This is the outer body of a right prosthetic foot: it gives the foot its shape and cushions the step. Datum: the floor below the ankle bolt; y to the rear, z up, in mm.

It surrounds these parts:
- a wooden keel, 46 wide with a round tail, y −98 to 48, its top at z 66, its nose's underside at z 12;
- belting 42 wide and 3 thick under the nose, y −128 to −45;
- a soft heel wedge, 62 wide, y 23 to 56.5, from the sole to about 3 below the keel;
- an ankle plate, 70 × 50 × 5, on top of the keel;
- an M10 bolt with a 37 mm washer, put in from below and covered by a plug.

It must fit a shoe for a foot 235 long, with the heel 6 above the ball. Each step presses 1,330 N on toe and heel, and the toes must bend. Wet shoes and sweat are normal. 300 a year.

The body must be soft enough to bend at the toes, yet hold the keel without play. It is firm polyurethane foam, 0.5 g/cm³, moulded straight over keel and belting, so nothing there needs fitting.

It is 231 mm long. The sole is flat under the ball, rises to 6 mm at the heel, and lifts slightly toward the toes, so that the foot rolls. Five toes, of 8 to 10 mm radius, bend ahead of the keel, with the belting reaching 30 mm past its nose. Under the belting 9 mm of foam cushions the ball.

The mould parts at z 11, where the outline is widest. From there the sides draw in to the ankle. At the top, an open recess 11 mm deep leaves room for the ankle plate inside a rim about 3 mm thick at its top.

The heel pocket is open to the sole, so the soft wedge can be bonded in afterwards. A 39 mm well gives the washer and key a way to the bolt.

CAD program (CadQuery, mm):

```python
"""Foot."""

from math import radians, sqrt, tan
import cadquery as cq

KEEL_TOP = 66
PLATE_REACH = 35
FOOTPRINT = [(1, 63), (24, 53), (37, 22), (41, -20), (43, -65), (43, -105), (39, -134), (20, -146), (-5, -141),
             (-27, -130), (-41, -110), (-40, -68), (-37, -20), (-38, 22), (-26, 54)]
ANKLE = [(0, 46), (15, 39), (28, 22), (34, 3), (35, -12), (31, -26), (22, -37), (10, -44), (-4, -44),
         (-16, -37), (-25, -25), (-29, -11), (-30, 5), (-27, 24), (-16, 41)]
FOOT_ROWS = [(-1, 0, 0, 8), (2, 0, 0, 4.4), (6, 0, 0, 1.5), (11, 0, 0, 0), (17, 0.04, 0.04, 0), (23, 0.15, 0.09, 0), (29, 0.3, 0.14, 0),
             (37, 0.48, 0.21, 0), (46, 0.67, 0.31, 0), (56, 0.83, 0.46, 0), (67, 0.94, 0.7, 0), (77, 1, 1, 0)]
FOOT_PARTING, RIM_W = 11, 3.2
TOES = [(30, -168, 10), (13.5, -165, 8.5), (-0.5, -159, 8.5), (-14, -152, 8), (-26.5, -145, 8)]  # x, tip, radius
TOE_L, TOE_SWELL = 50, 2
HEEL_RISE = 6
KEEL_W, KEEL_SOLE, WELL_TOP, BELTING_T, BELTING = 46, 12, 30, 3, (-128, -45)
KEEL_NOSE, KEEL_INSTEP, KEEL_ARCH, KEEL_HEEL, HEEL_SLOPE = -98, 56, 23, 48, 25
KEEL = [(40, KEEL_TOP), (-PLATE_REACH, KEEL_TOP), (-38, KEEL_INSTEP), (KEEL_NOSE, 22), (KEEL_NOSE, KEEL_SOLE), (-44, KEEL_SOLE), (-KEEL_ARCH, WELL_TOP),
        (KEEL_ARCH, WELL_TOP), (KEEL_HEEL, WELL_TOP + (KEEL_HEEL - KEEL_ARCH) * tan(radians(HEEL_SLOPE)))]
WEDGE_Y, WEDGE_R, WEDGE_DRAFT, WEDGE_SKIN = 25.5, 31, 4, 3.5  # it fills the heel under the keel's tail
WEDGE_CORNER_R = 6
PLUG_D = 39


def ring(points):
    edge = cq.Edge.makeSpline(points, periodic=True, parameters=list(range(len(points) + 1)))
    return cq.Wire.assembleEdges([edge])


def foot_section(z, along, sideways, inset):
    points = [cq.Vector(x + (u - x) * sideways, y + (v - y) * (along if y < 0 else sideways), z) for (x, y), (u, v) in zip(FOOTPRINT, ANKLE)]
    ways = [(points[(i + 1) % len(points)] - points[i - 1]).normalized() for i in range(len(points))]
    return ring([p + way.cross(cq.Vector(0, 0, inset)) for p, way in zip(points, ways)])


def toe(radius):
    """A toe with its nail; its tip is at the origin."""
    body = (
        cq.Workplane("XY")
        .moveTo(0, 0)
        .threePointArc((radius * sqrt(0.5), radius * (1 - sqrt(0.5))), (radius, radius))
        .lineTo(radius + TOE_SWELL, TOE_L)
        .lineTo(0, TOE_L + radius)
        .close()
        .revolve(360, (0, 0, 0), (0, 1, 0))
    )
    nail = (
        cq.Workplane(cq.Plane(origin=(0, radius, radius - 1.8), xDir=(1, 0, 0), normal=(0, -1, 5)))
        .ellipse(0.7 * radius, 0.75 * radius)
        .extrude(4)
    )
    return body.cut(nail)


def foot_skin():
    skin = cq.Workplane(obj=cq.Solid.makeLoft([foot_section(*row) for row in FOOT_ROWS]))
    for x, tip, radius in TOES:
        skin = skin.union(toe(radius).translate((x, tip, FOOT_PARTING)))
    ground = (
        cq.Workplane("YZ", origin=(-60, 0, 0))
        .polyline([(-200, -10), (80, -10), (80, HEEL_RISE), (-20, HEEL_RISE), (-85, 0), (-120, 0), (-200, 4)])
        .close()
        .extrude(120)
    )
    return skin.cut(ground)


def ankle_recess():
    return cq.Workplane(obj=cq.Solid.makeLoft(
        [foot_section(KEEL_TOP, 1, 1, RIM_W + 1), foot_section(FOOT_ROWS[-1][0] + 1, 1, 1, RIM_W)]))


def keel_outline():
    """The keel's side view, wider than the keel."""
    def is_bend(edge):
        return round(edge.Center().z, 3) in (WELL_TOP, KEEL_INSTEP)

    return (
        cq.Workplane("YZ", origin=(-KEEL_W, 0, 0))
        .polyline(KEEL)
        .close()
        .extrude(2 * KEEL_W)
        .edges("|X")
        .filter(lambda e: e.Center().z < KEEL_TOP - 1 and not is_bend(e))
        .fillet(5)
        .edges("|X")
        .filter(is_bend)
        .fillet(10)
    )


def keel_blank():
    """Seen from above, its tail is round like the heel."""
    tail_y = KEEL_HEEL - KEEL_W / 2
    return (
        cq.Workplane("XY")
        .moveTo(-KEEL_W / 2, tail_y - (KEEL_HEEL - KEEL_NOSE))
        .lineTo(KEEL_W / 2, tail_y - (KEEL_HEEL - KEEL_NOSE))
        .lineTo(KEEL_W / 2, tail_y)
        .threePointArc((0, KEEL_HEEL), (-KEEL_W / 2, tail_y))
        .close()
        .extrude(KEEL_TOP + 1)
        .intersect(keel_outline())
    )


def make_belting():
    return (
        cq.Workplane("XY", origin=(0, sum(BELTING) / 2, KEEL_SOLE - BELTING_T))
        .box(KEEL_W - 4, BELTING[1] - BELTING[0], BELTING_T, centered=(True, True, False))
        .edges("|Z")
        .fillet(8)
    )


def make_heel_wedge():
    front = KEEL_ARCH - WEDGE_Y
    # centre of the corner rounding, and where it meets the big arc
    corner_y = front + WEDGE_CORNER_R
    corner_x = sqrt((WEDGE_R - WEDGE_CORNER_R) ** 2 - corner_y ** 2)
    scale = WEDGE_R / (WEDGE_R - WEDGE_CORNER_R)
    side_x, side_y = corner_x * scale, corner_y * scale
    wedge = (
        cq.Workplane("XY", origin=(0, WEDGE_Y, HEEL_RISE))
        .moveTo(-corner_x, front)
        .lineTo(corner_x, front)
        .tangentArcPoint((side_x, side_y), relative=False)
        .threePointArc((0, WEDGE_R), (-side_x, side_y))
        .tangentArcPoint((-corner_x, front), relative=False)
        .close()
        .extrude(KEEL_INSTEP - HEEL_RISE, taper=WEDGE_DRAFT)
    )
    above = (
        cq.Workplane("XY", origin=(0, KEEL_ARCH, WELL_TOP - WEDGE_SKIN))
        .transformed(rotate=(HEEL_SLOPE, 0, 0))
        .rect(200, 200)
        .extrude(100)
    )
    return wedge.cut(above)


def bolt_well():
    return cq.Workplane("XY", origin=(0, 0, HEEL_RISE - 1)).circle(PLUG_D / 2).extrude(WELL_TOP - HEEL_RISE + 2)


result = foot_skin()
for room in (ankle_recess(), keel_blank(), make_belting(), make_heel_wedge(), bolt_well()):
    result = result.cut(room)
```
